Inside a vacuum coater's hinge pillar, one part halts the lid's arm at 120 degrees, guides a 2.9 mm push rod and carries the lid switch. In mm from the hinge axis (x forward, z up), it bears on a 2 mm front wall at x 14, which ends at z -18, with M3 screws at y 0, z -23 and -70, between cheeks 46 apart; the arm's underside lies at z -7 when shut, and must be caught before it overdrives the switch if glass is missing; its prongs, at y -21 to -14 and 11 to 21, reach 14 behind the axis, undersides 3 below it. The rod stands at x 8.7, y 8, the 6.4 thick switch has M2 screws at y 0.75 and 10.25, z -52, and a 5 mm lead passes at y -9.5; the opened lid brings 10 N m; 200 a year.

The lid's 10 N m meets a very short lever. At worst the prongs touch 10.4 mm from the axis, with 10 / 0.0104 = 960 N, so I want solid steel: S235 flat bar, milled and blackened.

The block is 42 mm wide and 69.5 high. Two horns carry faces cut 30 degrees from the vertical, which lie flat on the prongs at 120 degrees. The arm pushes them mostly forward, into the pillar's wall; the upward part, 480 N, falls to the screws. They are also pulled, for the arm pushes above the wall's edge and tips the block over it: 830 x 0.0105 + 480 x 0.0062 = 11.7 N m. The lower screw, 52 mm below the edge, takes at most 11.7 / 0.052 = 225 N. The 2.1 mm of steel left in front of the switch then bends at 225 x 32 / (42 x 2.1² / 6) = 233 MPa, just within the 235 of S235 and with nothing to spare. As it flexes, the upper screw, 5 mm below the edge, takes a share; even the whole, 11.7 / 0.005 = 2340 N, is within the 2900 N proof load of an M3 of class 8.8. Below the horns the body is 8 mm thick; above the wall's edge it steps forward over it.

The top stands 0.5 mm under the shut arm and catches it if the glass is out.

The rod runs in a reamed 3 mm hole, 20 mm long. Below it a bay open to the rear takes the switch. The lead passes between the horns and down a groove 10 mm wide and 5 deep.

The model, in FreeCAD:

```python
"""Arm stop. Hangs behind the pillar's web: its two horns stop the open lid, and it guides the push rod and carries the lid switch."""

import FreeCAD as App
import Part
from FreeCAD import Vector

LID_OPEN = 120
PILLAR_T = 2
PILLAR_FRONT = 16
WEB_TOP = -18
ARM_W = 42
ARM_T = 14
ARM_TAIL = 14
ARM_CORNER = 3
ARM_FORK, PRONG_Z = (-14, 11), -3  # the gap between the prongs, and their underside
CABLE_SLOT = (36, 11)
SLOT_Y = ARM_FORK[0] + CABLE_SLOT[1] / 2
STOP_SCREWS_Z, STOP_BOTTOM, STOP_BACK = (-23, -70), -77, 6
STOP_FRONT, STOP_TOP = PILLAR_FRONT - PILLAR_T, -ARM_T / 2 - 0.5
LEAD_GROOVE, LEAD_FLOOR, SWITCH_BAY = 10, 11, (-12, 14)
PUSH_ROD = (8.7, 8)
PUSH_ROD_D = 3
SWITCH_Z = -52
SWITCH_T = 6.4
SWITCH_SCREWS = [(-4.75, 0), (4.75, 0)]
SWITCH_PIN = (-2.5, 8.9)
X = Vector(1, 0, 0)
Y = Vector(0, 1, 0)


def block(x, y, z):
    """A box from x[0] to x[1], from y[0] to y[1] and from z[0] to z[1]."""
    return Part.makeBox(x[1] - x[0], y[1] - y[0], z[1] - z[0], Vector(x[0], y[0], z[0]))


def about(size, middle=0):
    return middle - size / 2, middle + size / 2


def hole(y, z, diameter):
    """A hole right through the piece, along X."""
    return Part.makeCylinder(diameter / 2, 2 * PILLAR_FRONT, Vector(0, y, z), X)


STOP_REACH = ARM_TAIL + 2  # room for the swing of the prongs
SWITCH = Vector(PUSH_ROD[0] + SWITCH_T / 2, PUSH_ROD[1] + SWITCH_PIN[0], SWITCH_Z)

part = block((STOP_BACK, PILLAR_FRONT), about(ARM_W), (STOP_BOTTOM, STOP_TOP))
part = part.cut(block((STOP_FRONT, PILLAR_FRONT), about(ARM_W), (STOP_BOTTOM, WEB_TOP)))  # step for the web

open_arm = block((-STOP_REACH, 0), about(ARM_W), (PRONG_Z, PRONG_Z + ARM_T))
part = part.cut(open_arm.rotated(Vector(0, 0, 0), Y, -LID_OPEN))

fork = block((0, STOP_FRONT), ARM_FORK, (WEB_TOP, 0))
fork = fork.makeFillet(ARM_CORNER, [e for e in fork.Edges if e.BoundBox.XLength > STOP_FRONT / 2])
part = part.cut(fork)

part = part.cut(block((0, LEAD_FLOOR), about(LEAD_GROOVE, SLOT_Y), (SWITCH_Z, 0)))
part = part.cut(block(
    (SWITCH.x - 2 * SWITCH_T, SWITCH.x),
    about(2 * ARM_W, SWITCH.y),
    (SWITCH.z + SWITCH_BAY[0], SWITCH.z + SWITCH_BAY[1]),
))
part = part.cut(Part.makeCylinder(PUSH_ROD_D / 2, -SWITCH_Z, Vector(PUSH_ROD[0], PUSH_ROD[1], SWITCH_Z)))
for u, v in SWITCH_SCREWS:
    part = part.cut(hole(SWITCH.y - u, SWITCH.z + v, 2))
for z in STOP_SCREWS_Z:
    part = part.cut(hole(0, z, 3))

result = part
Part.show(result)
```
